An emergency stop button with a 40 mm mushroom head sits on the curved back of a reception robot, 900 mm above the floor, and this part gives it a flat seat and a clear yellow surround. It fits a 36 mm hole in a 3 mm plastic cover whose surface falls away by just under 1 mm at 26 mm to either side; the button needs the standard 22.3 mm hole, and its nut, 30 mm across the corners, tightens from behind. A hand may press on it with 50 N, and the yearly number is 100.

The seat must be flat in front and match a curved cover behind. PA12, powder-printed and painted yellow, gives both faces in one piece without a tool.

A disc of 52 mm lies on the cover, hollowed to its curve with 0.2 mm left for glue. It shows a 6 mm yellow ring round the 40 mm head. Its flat face stands 2.5 mm above the cover's surface at the middle.

A 35.6 mm spigot fills the cover's hole and ends 0.5 mm behind the 3 mm wall. The nut, 30 mm across its corners, therefore lies wholly on the spigot, and the button clamps 6 mm of nylon and not the thin cover.

A push of 50 N passes to the cover through the disc's overlap, 8 mm wide all round, at about 0.05 MPa.

The part in CadQuery (millimetres):

```python
"""Stop bezel."""

import math
import cadquery as cq

GLUE = 0.2
DRAFT = 1.5
SEAM_Y = 48  # front and back shells meet here
BODY = [(170, 244, -251, 252, 2.55, 2.1), (230, 232, -235, 240, 2.55, 2.1), (290, 219, -219, 228, 2.55, 2.1),
        (390, 197, -194, 209, 2.55, 2.1), (490, 178, -167, 191, 2.6, 2.1), (580, 163, -142, 175, 2.7, 2.1),
        (675, 149, -115, 161, 2.8, 2.2), (765, 137, -92, 150, 2.85, 2.3), (845, 126, -75, 143, 2.9, 2.4),
        (910, 120, -63, 139, 2.9, 2.5), (965, 119, -54, 138, 2.95, 2.6), (1010, 123, -47, 138, 3.05, 2.8),
        (1045, 129, -41, 139, 3.15, 3), (1075, 135, -36, 140, 3.2, 3.2), (1105, 141, -30, 140, 3.2, 3.2),
        (1135, 148, -22, 140, 3.1, 3), (1160, 151, -14, 139, 3.05, 2.7), (1180, 150, -5, 136, 3, 2.4),
        (1194, 144, 3, 130, 2.9, 2.2), (1203, 135, 11, 122, 2.7, 2.1), (1208, 120, 17, 114, 2.5, 2.1),
        (1211, 98, 22, 105, 2.4, 2.1), (1214, 72, 27, 95, 2.3, 2.1), (1216, 48, 32, 85, 2.2, 2.1)]
STOP_Z, STOP_HOLE = 900, 36
STOP_D = 22


def smooth(rows, parts):
    """The rows, with more between them, on smooth curves through the given ones."""
    steps = [math.hypot(b[0] - a[0], max(abs(v - u) for u, v in zip(a[1:5], b[1:5]))) for a, b in zip(rows, rows[1:])]
    rates = [[(v - u) / h for u, v in zip(a, b)] for a, b, h in zip(rows, rows[1:], steps)]
    inner = [[(p * k + q * h) / (h + k) for p, q in zip(a, b)] for a, b, h, k in zip(rates, rates[1:], steps, steps[1:])]
    slopes = [rates[0], *inner, rates[-1]]
    return [tuple((1 + 2 * t) * (1 - t) ** 2 * a + t * (1 - t) ** 2 * h * p + t * t * (3 - 2 * t) * b + t * t * (t - 1) * h * q
                  for a, b, p, q in zip(rows[k], rows[k + 1], slopes[k], slopes[k + 1]))
            for k, h in enumerate(steps) for t in (i / parts for i in range(parts))] + [tuple(rows[-1])]


def row_at(rows, z):
    fine = smooth(rows, 16)
    k = next(i for i, r in enumerate(fine) if r[0] > z)
    a, b = fine[k - 1], fine[k]
    return tuple(u + (v - u) * (z - a[0]) / (b[0] - a[0]) for u, v in zip(a, b))


def arch(row, count=24, past=16):
    """Points round the back of a body section. It has draft, and runs on past the seam."""
    z, half, _, back, _, n = row
    depth = back - SEAM_Y
    start, points = -math.atan(past / depth), []
    for k in range(count + 1):
        turn = start + (math.pi - 2 * start) * k / count
        c, s = math.cos(turn), math.sin(turn)
        r = (abs(c) ** n + max(s, 0) ** n) ** (1 / n)
        rise = depth * s / r
        points.append(cq.Vector((half - rise * math.tan(math.radians(DRAFT))) * c / r, SEAM_Y + rise, z))
    return points


def lofted(grid, grow):
    """The solid through a grid of points, grown (or shrunk) square to its surface."""
    wires, last, count = [], len(grid) - 1, len(grid[0])
    for i, row in enumerate(grid):
        below, above, points = grid[max(i - 1, 0)], grid[min(i + 1, last)], []
        for j, p in enumerate(row):
            a, b = max(j - 1, 0), min(j + 1, count - 1)
            up = sum((d.normalized() for d in (p - below[j], above[j] - p) if d.Length), cq.Vector())
            points.append(p + (row[b] - row[a]).cross(up).normalized() * grow)
        if i in (0, last):
            level = sum(q.z for q in points) / count
            points = [cq.Vector(p.x, p.y, level) for p in points]
        curve = cq.Edge.makeSpline(points, parameters=list(range(count)))
        wires.append(cq.Wire.assembleEdges([curve, cq.Edge.makeLine(points[-1], points[0])]))
    return cq.Solid.makeLoft(wires)


def body(grow=0):
    return lofted([arch(row) for row in smooth(BODY, 2)], grow)


def on_body(z):
    """The plane that touches the middle of the back at z. Its z points out of the robot, its y upward."""
    def spot(z):
        return cq.Vector(0, row_at(BODY, z)[3], z)
    across = cq.Vector(-1, 0, 0)
    return cq.Plane(origin=spot(z), xDir=across, normal=across.cross(spot(z + 1) - spot(z - 1)))


STOP = on_body(STOP_Z)

result = (
    cq.Workplane(STOP).workplane(offset=-2.5).circle(26).extrude(5)
    .cut(cq.Workplane(obj=body(GLUE)))
    .union(cq.Workplane(STOP).workplane(offset=-3.5).circle(STOP_HOLE / 2 - GLUE).extrude(6))
    .cut(cq.Workplane(STOP).workplane(offset=-5.5).circle(STOP_D / 2 + 0.15).extrude(10))  # IEC 60947-5-1, 22.3
)
```
